- Keeps a toothed belt from walking off a servo motor's pulley. One is needed on each side of the pulley, on three motors per machine: 900 a year.
- Shaft: 55 mm diameter, with a parallel key 16 mm wide that stands 4 mm out of it.
- Pulley: 122 mm outside diameter, 80 mm wide. The belt is 68 mm wide, and its back runs at 130 mm diameter.
- Clamping: an axial screw presses shaft shoulder (63 mm), flange, pulley, second flange and end washer (90 mm) together.
- Speed: up to 2750 rpm.
- Load: only the light side push of a belt that runs slightly off line.
- Dry, inside a guarded machine.

A belt that drifts needs a smooth wall higher than its back. I make the flange 142 mm across, so it stands 6 mm above the belt all round.

The side push is small and the flange is clamped flat between shoulder, pulley and washer, so 3 mm of S235 sheet is enough. A flat disc can be laser-cut complete, with bore and keyway in one pass. At 900 a year, that saves a stamping die and any turning.

The bore is 55.3 mm, which slides over the shaft and still keeps the disc close to centre at 2750 rpm. The keyway is 16.4 mm wide and reaches 32 mm from the centre, 0.5 mm beyond the key. The inner disc can therefore pass over the key, which ends inside the pulley. Clamping alone turns both discs, and they carry none of the pulley's torque. Both sides are alike, so it can't be fitted the wrong way round.

The model, in CadQuery:

```python
"""Belt flange."""

import math
import cadquery as cq

LARGE_BELT = (14, 1.4, 9.8, 6.2, 4)
SMALL_TEETH = 28


def rim(belt, teeth):
    """Outer radius of a pulley."""
    return round(belt[0] * teeth / math.tau - belt[1], 2)


MOTOR_SHAFT = 55
BELT_FLANGE_T = 3


def key_size(shaft):
    """Width of the DIN 6885 key, and how far it stands out of the shaft."""
    return next((w, h) for most, w, h in ((17, 5, 2), (22, 6, 2.5), (30, 8, 3), (38, 10, 3), (50, 14, 3.5), (58, 16, 4), (65, 18, 4), (85, 22, 5), (130, 32, 7)) if shaft <= most)


def belt_flange(belt, teeth, shaft):
    """A disc beside a motor's pulley, which keeps the belt on."""
    key_width, key_height = key_size(shaft)
    keyway = cq.Workplane("XY").box(
        shaft / 2 + key_height + 0.5, key_width + 0.4, BELT_FLANGE_T, centered=(False, True, False)
    )
    return (
        cq.Workplane("XY")
        .circle(round(rim(belt, teeth) + 2.5 * belt[4]))
        .circle((shaft + 0.3) / 2)
        .extrude(BELT_FLANGE_T)
        .cut(keyway)
    )


result = belt_flange(LARGE_BELT, SMALL_TEETH, MOTOR_SHAFT)
```
